Needed: 500 a year of the back wall of a benchtop water purifier. Positions are x from the cabinet's centre (right positive, seen from the front) and z from the bench.

- It closes the chassis from z 10 to the cover. The covers' inside is at x ±157 up to z 268, then bows in (radius 1647) to a 7 degree lean, with its top at z 549.
- Tube unions: M16 at x 36.5, z 440, 282 and 85; M20 at x 36.5, z 50. Users push tubes in with up to 50 N.
- Snap-in mains inlet, 47.5 x 27.5 mm, at -30, 510. M12 sockets at -85 and -113, z 510.
- 3.5 mm tapping screws for a membrane housing's clips at x 108, z 170 and 398, and for a switch at x 107 and 123, z 533.
- About 100 W of heat must escape from a power supply at x 65, just above z 470, and from pumps near x 108 on the floor. A 12 mm test finger must stay out.

The fittings either pass through this wall or are screwed to it, so it can stay flat: 1.5 mm DC01 steel, laser-cut without a bend, welded to the chassis and coated.

The outline follows the covers 0.5 mm inside them, lean and bow included, so they slide over it without scraping. The top corners have a 4 mm radius.

Union holes are 0.5 mm over their threads, 16.5 and 20.5 mm. The M12 holes are 12.2 mm. The mains cutout is exactly 47.5 x 27.5 mm, since the inlet's catches grip its edges. The screws for the clips and the switch pass through 3.8 mm holes.

Heat leaves through two groups of seven upright slots, each 40 x 4 mm: one by the supply and one high above the pumps. The 4 mm width keeps out the 12 mm finger. A fan low behind the pumps blows the air in. Part of it rises through the cable holes in the shelf under the supply and leaves past the supply.

Slots in the fan's place would be far too small for 100 W. A low and a high group would have 11 cm² each, 365 mm apart. With the inside 20 K warmer than the room, they would pass about 0.32 L/s of air, and 0.32 L/s x 1.2 g/L x 1.005 J/gK x 20 K is only 8 W. The rest would have to go through the covers, with the inside some 30 K above the room. An 80 mm fan that blows in 15 m³/h (4.2 L/s) carries 100 W at 20 K. Even if all that air left by one group of slots, it would take no more than 25 Pa.

The fan has a 76 mm opening at x 98, z 75, and four 4.5 mm holes 71.5 mm apart around it. Its M4 screws also hold a bought wire guard on the outside, whose gaps of at most 8 mm keep out the 12 mm finger. The designer of the electrics is asked for the fan and its 24 V feed: 15 m³/h against 25 Pa, and 20 mm thick at most, as a pump's motor ends 26 mm from this wall.

The model, in CadQuery:

```python
"""Rear panel, drawn flat: y is the height above the bench, and the thickness runs toward the cabinet's front."""

from math import cos, radians, sin, tan
import cadquery as cq

HALF = 160
TOP = 552
EDGE_R = 7
BOW_R = 1650
LEAN = 7
SEAM_Z = 469
KNEE_Z = SEAM_Z - BOW_R * sin(radians(LEAN))
WALL = 3
CLEAR_3 = 3.8
CLEAR_4 = 4.5
SHEET = 1.5
PLAY = 0.5
BASE_Z = 10
PART_X = 20
WET_X = PART_X + SHEET
VENTS = [(65, 515), (98, 430)]  # for the supply, and above the pumps
FAN_X, FAN_Z, FAN_OPENING, FAN_PITCH = 98, 75, 76, 71.5  # an 80 mm fan blows in behind the pumps; its screws also hold a wire guard outside
STAND_OFF = 15
BULKHEAD_D = 16
TANK_BULKHEAD_D = 20
ROW_X = WET_X + STAND_OFF
FEED_Z = 440
RETURN_Z = 282
DRAIN_Z = 85
TANK_Z = 50
RO_X = 108
RO_CLIPS = (170, 398)
INTERLOCK_X = 115
INTERLOCK_FIX = [(x, -16) for x in (-8, 8)]
INLET, INLET_X, SIGNAL_X, SIGNAL_D, PANEL_Z = (47.5, 27.5), -30, (-85, -113), 12, 510


def outline(inset, bottom):
    """The cabinet seen from the front."""
    half, top, r = HALF - inset, TOP - inset, BOW_R - inset

    def bow(angle):
        a = radians(angle)
        return half - r * (1 - cos(a)), KNEE_Z + r * sin(a)

    mid_x, mid_z = bow(LEAN / 2)
    end_x, end_z = bow(LEAN)
    top_x = end_x - (top - end_z) * tan(radians(LEAN))
    return (
        cq.Workplane("XY")
        .moveTo(-half, bottom)
        .lineTo(half, bottom)
        .lineTo(half, KNEE_Z)
        .threePointArc((mid_x, mid_z), (end_x, end_z))
        .lineTo(top_x, top)
        .lineTo(-top_x, top)
        .lineTo(-end_x, end_z)
        .threePointArc((-mid_x, mid_z), (-half, KNEE_Z))
        .close()
    )


REAR_PORTS = [(ROW_X, z) for z in (FEED_Z, RETURN_Z, DRAIN_Z)]
INTERLOCK_SCREWS = [(INTERLOCK_X + x, TOP - WALL + z) for x, z in INTERLOCK_FIX]


def make_rear_panel():
    return (
        outline(WALL + PLAY, BASE_Z)
        .extrude(SHEET)
        .edges("|Z")
        .edges(">Y")
        .fillet(EDGE_R - WALL)
        .pushPoints(REAR_PORTS)
        .circle((BULKHEAD_D + PLAY) / 2)
        .cutThruAll()
        .pushPoints([(ROW_X, TANK_Z)])
        .circle((TANK_BULKHEAD_D + PLAY) / 2)
        .cutThruAll()
        .pushPoints([(RO_X, z) for z in RO_CLIPS] + INTERLOCK_SCREWS)
        .circle(CLEAR_3 / 2)
        .cutThruAll()
        .pushPoints([(x, PANEL_Z) for x in SIGNAL_X])
        .circle((SIGNAL_D + 0.2) / 2)
        .cutThruAll()
        .pushPoints([(INLET_X, PANEL_Z)])
        .rect(*INLET)
        .cutThruAll()
        .pushPoints([(FAN_X, FAN_Z)])
        .circle(FAN_OPENING / 2)
        .cutThruAll()
        .pushPoints([(FAN_X + i * FAN_PITCH / 2, FAN_Z + k * FAN_PITCH / 2) for i in (-1, 1) for k in (-1, 1)])
        .circle(CLEAR_4 / 2)
        .cutThruAll()
        .pushPoints([(x + 11 * i, z) for x, z in VENTS for i in range(-3, 4)])
        .slot2D(40, 4, 90)
        .cutThruAll()
    )


result = make_rear_panel()
```
